- Holds eight lamp sockets under the foot of a UV-C lamp tower.
- Datum: the tower's axis; the first lamp is at 0°.
- Sockets: at radius 100, every 45°, 27 across. Each has two M3 x 8 screws, 38 apart across the radius, through ears 4 thick. Its lead, 4 across, leaves from the middle underneath.
- The plate hangs on four M4 standoffs at radius 58, the first at 22.5°.
- The finished tower is lowered through a 230 opening, lower end first.
- Cables from above pass down the middle in a bundle up to 60 across.
- Water drops may fall on it during a lamp change and must run off into a tray below.
- It needs an earth point for an M5 stud.
- Load: about 50 N when a lamp is pushed home.
- 100 a year.

The plate has to pass with the tower through a 230 opening, so it is a disc of 226, with 2 mm to spare all round. The sockets reach 0.5 mm past its edge, and have 1.5 mm to spare.

It is 4 mm 5052. An M3 x 8 screw through a 4 mm ear leaves 4 mm of thread, and the plate uses all of it without nuts. A lamp pushed home with 50 N, 51 mm from the nearest standoff, makes only 2.6 N m.

Laser cutting makes all but the threaded holes in one pass: a 70 mm hole for the cable bundle, eight 16 mm holes under the sockets for their leads, and eight curved slots between the sockets. The slots are 8 wide and let drops fall into the tray instead of standing round the contacts. Then the M3 holes are drilled and tapped, and the plate is tumbled so that no edge cuts a lead. The earth stud presses into a 5 mm hole at radius 50.

CAD program (CadQuery, mm):

```python
"""Socket plate."""

import math
import cadquery as cq

SIDES = (1, -1)  # left, right
CLEAR = {3: 3.4, 4: 4.5, 5: 5.5, 6: 6.6, 8: 9, 10: 11, 12: 13}  # clearance holes by thread


def turned(point, angle):
    c, s = math.cos(math.radians(angle)), math.sin(math.radians(angle))
    return (point[0] * c - point[1] * s, point[0] * s + point[1] * c)


def ring(radius, count, start=0):
    return [turned((radius, 0), start + 360 * k / count) for k in range(count)]


STUD_D = 5
TOWER_STUD = (-50, 0)
LAMPS = 8
LAMP_R = 100
BETWEEN = 180 / LAMPS  # the angle from a lamp to the gap beside it
FOOT_SLOT_R = 94
FOOT_SLOT_W = 8
FOOT_SLOT_ARC = 17
LAMP_PLATE_T = 4
SOCKET_PLATE_D = 226
PLATE_HOLE_D = 70
HANGERS = ring(58, 4, BETWEEN)
SOCKET_SCREW_PITCH = 38
SOCKET_LEAD_D = 16
SOCKET_SCREWS = [turned((LAMP_R, side * SOCKET_SCREW_PITCH / 2), 2 * BETWEEN * k) for k in range(LAMPS) for side in SIDES]


def arc_slots(radius, width, arc, angles):
    inner, outer = radius - width / 2, radius + width / 2
    slots = cq.Workplane("XY")
    for angle in angles:
        start, end = angle - arc / 2, angle + arc / 2
        slots = (
            slots.moveTo(*turned((inner, 0), start))
            .threePointArc(turned((radius, -width / 2), start), turned((outer, 0), start))
            .threePointArc(turned((outer, 0), angle), turned((outer, 0), end))
            .threePointArc(turned((radius, width / 2), end), turned((inner, 0), end))
            .threePointArc(turned((inner, 0), angle), turned((inner, 0), start))
            .close()
        )
    return slots


def foot_slots(count=LAMPS):
    return arc_slots(FOOT_SLOT_R, FOOT_SLOT_W, FOOT_SLOT_ARC, [(2 * k + 1) * BETWEEN for k in range(count)])


plate = (
    cq.Workplane("XY")
    .circle(SOCKET_PLATE_D / 2)
    .circle(PLATE_HOLE_D / 2)
    .extrude(LAMP_PLATE_T)
    .cut(foot_slots().extrude(LAMP_PLATE_T))  # drops run off here into the tray
    .faces(">Z")
    .workplane(origin=(0, 0, 0))
    .pushPoints(ring(LAMP_R, LAMPS))
    .hole(SOCKET_LEAD_D)
    .pushPoints(HANGERS)
    .hole(CLEAR[4])
    .pushPoints(SOCKET_SCREWS)
    .hole(3)
    .pushPoints([TOWER_STUD])
    .hole(STUD_D)
)

result = plate
```
